Lower half of a motor's terminal box, IP54. Datum: the centre of a flat pad on the motor; x forward, y left, z up.

- Pad: M6 threads at x ±16, y ±36; a sealing groove round them on a 46 x 88 line. Leads rise through windows at y -16 and 22. Between these the frame's M6 earth screw stands at x -12, y 6, on a 12 mm washer, and must stay open from above.
- Air jacket: its roof top is at z 13. Only a 98 mm wide slot lets the box down to the pad.
- Front entries: M32 at y 0, z 44; M16 at y -47, z 43; signal socket at y 48, z 48, with a 20 mm hole and M3 threads 22.6 apart.
- Fan socket: 16.27 hole in the floor at x -37, y -28, plugged from below.
- Lid: joins at z 63, M5 at x 59, y ±70 and x -118.5, y ±63.
- Inside: 86 mm terminal block, 60 mm board, terminal strip, capacitor, three earth screws.

Someone may lean on the lid with 500 N at x -83. 10,000 a year.

The contents need a wide tray, but the jacket allows only a narrow foot. So a tray of 200 x 160 mm stands on a neck of 54 x 96, which passes the slot with 1 mm each side.

Die casting in A380 brings tray, neck and all screw bosses in one shot, with 3.5 mm walls, about 3 mm in the neck, and a 4 mm floor. The neck's foot is then faced and sits metal on metal on the pad, so the seal is squeezed by its groove's depth and the joint stays stiff. 500 N at x -83 tips the box over the neck's rear edge with 28 N m; the front pair of M6 screws holds that with about 0.65 kN between them.

The front wall is thickened to about 6 mm at the entries, four turns of a 1.5 mm thread, and faced flat for their seals. Inside, bosses hold block, board, strip, capacitor and earth screws at one height. The three earth seats are faced to bare metal.

CAD program (build123d, mm):

```python
"""Box base. The origin lies on the lid's seam, 63 above the pad's centre; PAD_H and SEAM are heights above the motor's axis."""

import functools
import math
from build123d import *

SMALL_BREAK = 0.3
DRAFT, PIN_DRAFT = 1.5, 3  # die castings and their holes
PITCH = {2.5: 0.45, 3: 0.5, 4: 0.7, 5: 0.8, 6: 1, 8: 1.25, 10: 1.5}  # ISO 261 coarse
TAP_DRILL = {2.5: 2.05, 3: 2.5, 4: 3.3, 5: 4.2, 6: 5, 8: 6.8, 10: 8.5}
CLEAR = {3: 3.4, 4: 4.5, 5: 5.5, 6: 6.6, 8: 9, 10: 11}  # ISO 273 medium
DRILL_POINT = 140
HOUSING_H = 198
PAD_H = HOUSING_H / 2
SEAM = 162
BOX_FRONT, BOX_REAR, BOX_HALF, BOX_TAPER, BOX_TAIL_HALF = 73, -127, 80, -32, 69
BOX_FRONT_R, BOX_REAR_R, BOX_DEPTH, BOX_ROUND, BOX_WALL = 18, 7, 42, 4.5, 3.5
LID_SCREWS = [(x, side * y) for x, y in ((59, 70), (-118.5, 63)) for side in (-1, 1)]
LID_BOSS_D, LID_THREAD, BOSS_CORE_D, BOSS_CORE_L = 11.5, 12.5, 8, 24.5
NECK_L = 54
NECK_W = 96
NECK_R = 8
NECK_FLOOR = 4.5
NECK_SCREW = (16, 36)
NECK_OPENING, SEAT_STOCK, EARTH_SEAT_D = (38, 58, 6), 0.5, 14  # the neck's foot and the earth bosses are faced
ENTRY_PAD_W, ENTRY_PAD_H, ENTRY_FACE, ENTRY_WALL, ENTRY_STOCK = 124, 38, 73.5, 6.5, 1.3
POWER_ENTRY = (0, -19, 32)
FAN_ENTRY = (-47, -20, 16)
SOCKET_AT = (48, -15)
SOCKET_HOLE = 20
SOCKET_PITCH = 22.6
DECK, BOX_FLOOR = -29, 4  # top of the bosses on the floor, and its thickness
FAN_SOCKET_AT = (-37, -28)
FAN_SOCKET_HOLE = 16.27
FAN_SOCKET_LEAD_IN = 0.4
BLOCK_X = -60
BLOCK_HOLES = 74
STRIP_AT = (-62, -55)
STRIP_PITCH = 8
CAPACITOR_AT = (-105, -14)
CAPACITOR_EAR = 24.5
EARTH_AT = (46, -28)
FAN_EARTH_AT = (14, -54)
BOND_AT = (54, 24)
BOARD_AT = (2, 58)
BOARD_HOLES = 50
LID_WALL = 3
NECK_Z = PAD_H - SEAM  # metal on metal
FLOOR_Z = BOX_FLOOR - BOX_DEPTH
UP = (Align.CENTER, Align.CENTER, Align.MIN)


def tan(degrees):
    return math.tan(math.radians(degrees))


def corners(x, y):
    return [(x, y), (-x, y), (-x, -y), (x, -y)]


SOCKET_SCREWS = [(SOCKET_AT[0] + y, SOCKET_AT[1] + z) for y, z in corners(SOCKET_PITCH / 2, SOCKET_PITCH / 2)]
BLOCK_SCREWS = [(BLOCK_X, side * BLOCK_HOLES / 2) for side in (-1, 1)]
STRIP_SCREWS = [(STRIP_AT[0], STRIP_AT[1] + side * STRIP_PITCH / 2) for side in (-1, 1)]
BOARD_SCREWS = [(BOARD_AT[0] + side * BOARD_HOLES / 2, BOARD_AT[1]) for side in (-1, 1)]
CAPACITOR_SCREW = (CAPACITOR_AT[0], CAPACITOR_AT[1] - CAPACITOR_EAR)
EARTH_SCREWS = [EARTH_AT, FAN_EARTH_AT, BOND_AT]
DECK_THREADS = ((2.5, 7, STRIP_SCREWS), (3, 7.5, BOARD_SCREWS), (4, 9, [CAPACITOR_SCREW, *BLOCK_SCREWS]), (5, 9, EARTH_SCREWS))  # size, depth, places


def polygon(points, plane=Plane.XY):
    """A closed outline; a third number rounds that corner."""
    with BuildSketch(plane) as outline:
        with BuildLine():
            Polyline(*[p[:2] for p in points], close=True)
        make_face()
        for p in points:
            if len(p) > 2:
                fillet(outline.vertices().sort_by_distance((p[0], p[1], 0))[0], p[2])
    return outline.sketch


def section(*points):
    """Half of a round piece, as radius and z."""
    return polygon(points, Plane.XZ)


@functools.cache
def tapped(d, depth):
    """A blind thread down from z = 0, drilled two pitches deeper."""
    r, floor = TAP_DRILL[d] / 2, depth + 2 * PITCH[d]
    with BuildPart() as hole:
        revolve(section((0, 0), (d / 2, 0), (d / 2, -depth), (r, -depth), (r, -floor), (0, -floor - r / tan(DRILL_POINT / 2))), Axis.Z)
    return hole.part


def cored(d, tip, root):
    """A cast hole along z, d across at its tip and drafted toward its root."""
    with BuildPart() as pin:
        revolve(section((0, tip), (d / 2, tip), (d / 2 + abs(root - tip) * tan(PIN_DRAFT), root), (0, root)), Axis.Z)
    return pin.part


def boat(front, rear, half, tail_half):
    """A plan with straight sides in front that curve in toward the tail."""
    with BuildSketch() as plan:
        with BuildLine():
            Polyline((BOX_TAPER, -half), (front, -half), (front, half), (BOX_TAPER, half))
            for side in (-1, 1):
                TangentArc((BOX_TAPER, side * half), (rear, side * tail_half), tangent=(-1, 0))
            Line((rear, tail_half), (rear, -tail_half))
        make_face()
    return plan.sketch


@functools.cache
def box_plan():
    with BuildSketch() as plan:
        add(boat(BOX_FRONT, BOX_REAR, BOX_HALF, BOX_TAIL_HALF))
        fillet(plan.vertices().group_by(Axis.X)[-1], BOX_FRONT_R)
        fillet(plan.vertices().group_by(Axis.X)[0], BOX_REAR_R)
    return plan.sketch


@functools.cache
def box_room(front=BOX_FRONT - BOX_WALL):
    """The opening at the seam, with a land for the screw in each corner."""
    with BuildSketch() as room:
        add(boat(front, BOX_REAR + BOX_WALL, BOX_HALF - BOX_WALL, BOX_TAIL_HALF - BOX_WALL + 0.7))
        for x, y in LID_SCREWS:
            with Locations((x + math.copysign(LID_BOSS_D, x), y + math.copysign(LID_BOSS_D, y))):
                RectangleRounded(3 * LID_BOSS_D, 3 * LID_BOSS_D, LID_BOSS_D / 2, mode=Mode.SUBTRACT)
        offset(amount=-2.5)
        offset(amount=2.5)  # rounds the corners that are left
    return room.sketch


def box_base_casting():
    with BuildPart() as casting:
        extrude(box_plan(), BOX_DEPTH, dir=(0, 0, -1), taper=DRAFT)
        fillet(casting.edges().group_by(Axis.Z)[0], BOX_ROUND)
        with BuildSketch():  # pad for the entries, with stock
            with Locations((ENTRY_FACE + ENTRY_STOCK, 0)):
                Rectangle(2 * ENTRY_WALL, ENTRY_PAD_W + 2, align=(Align.MAX, Align.CENTER))
        extrude(amount=-ENTRY_PAD_H, taper=DRAFT)
        with BuildSketch(Plane.XY.offset(-BOX_DEPTH)):
            RectangleRounded(NECK_L, NECK_W, NECK_R)
        extrude(amount=NECK_Z - SEAT_STOCK + BOX_DEPTH, taper=DRAFT)
        fillet(casting.edges(Select.LAST).group_by(Axis.Z)[-1], 1)
        add(box_base_room(), mode=Mode.SUBTRACT)
        with Locations(*LID_SCREWS):  # the corner lands are cored from both ends
            add(cored(2.5, -LID_THREAD - 1, 0), mode=Mode.SUBTRACT)
            with Locations((0, 0, -BOX_DEPTH)):
                Cone(BOSS_CORE_D / 2, BOSS_CORE_D / 2 - 1, BOSS_CORE_L, align=UP, mode=Mode.SUBTRACT)
    return casting.part


def box_base_room():
    """The tray's inside, with the well in the neck, less the bosses on the floor."""
    with BuildPart() as room:
        extrude(box_room(ENTRY_FACE - ENTRY_WALL + 1), -FLOOR_Z, dir=(0, 0, -1), taper=DRAFT)
        fillet(room.edges().group_by(Axis.Z)[0], 1)
        with BuildSketch(Plane.XY.offset(FLOOR_Z)):
            RectangleRounded(NECK_L - 2 * LID_WALL, NECK_W - 2 * LID_WALL, NECK_R - LID_WALL)
        extrude(amount=NECK_Z + NECK_FLOOR - FLOOR_Z, taper=2)
        fillet(room.edges().group_by(Axis.Z)[0], 1)
        with BuildSketch(Plane.XY.offset(NECK_Z + NECK_FLOOR)):
            RectangleRounded(*NECK_OPENING)
            with Locations(*corners(*NECK_SCREW)):
                Circle(CLEAR[6] / 2 + 0.4)
        extrude(amount=-NECK_FLOOR - SEAT_STOCK, taper=4)
        for d, _, places in (*DECK_THREADS, (3, 0, [(CAPACITOR_AT[0], CAPACITOR_AT[1] + 10)])):
            with Locations(*[(x, y, FLOOR_Z) for x, y in places]):
                add(floor_boss(d, SEAT_STOCK if places == EARTH_SCREWS else 0), mode=Mode.SUBTRACT)
    return room.part


def floor_boss(d, stock):
    """For a thread d; its foot runs out into the floor, and the larger ones are cored."""
    h = DECK + stock - FLOOR_Z
    with BuildPart() as boss:
        revolve(section((0, -1), (d + 2.5, -1), (d + 2.5, 0), (d + 1, 0, 1), (d + 0.5, h), (0, h)), Axis.Z)
        if d > 3:
            add(cored(d / 2, 0, h), mode=Mode.SUBTRACT)
    return boss.part


with BuildPart() as base:
    add(box_base_casting())
    split(bisect_by=Plane.YZ.offset(ENTRY_FACE), keep=Keep.BOTTOM)
    chamfer(base.faces().sort_by(Axis.X)[-1].edges(), SMALL_BREAK)
    split(bisect_by=Plane.XY.offset(NECK_Z), keep=Keep.TOP)
    with Locations(*[(x, y, DECK) for x, y in EARTH_SCREWS]):
        Cylinder(EARTH_SEAT_D / 2, SEAT_STOCK, align=UP, mode=Mode.SUBTRACT)  # spot face
    with BuildSketch(Plane.YZ.offset(ENTRY_FACE)):
        for y, z, d in (POWER_ENTRY, FAN_ENTRY, (*SOCKET_AT, SOCKET_HOLE), *[(*p, 3) for p in SOCKET_SCREWS]):
            with Locations((y, z)):
                Circle(d / 2)
    extrude(amount=-ENTRY_WALL - 1, mode=Mode.SUBTRACT)
    with Locations(*LID_SCREWS):
        add(tapped(5, LID_THREAD), mode=Mode.SUBTRACT)
    for d, depth, places in DECK_THREADS:
        with Locations(*[(x, y, DECK) for x, y in places]):
            add(tapped(d, depth), mode=Mode.SUBTRACT)
    with Locations((*FAN_SOCKET_AT, FLOOR_Z)):
        Hole(FAN_SOCKET_HOLE / 2, BOX_FLOOR)
    chamfer(base.edges(Select.LAST).filter_by(GeomType.CIRCLE).sort_by(Axis.Z)[0], FAN_SOCKET_LEAD_IN)

result = base.part
```
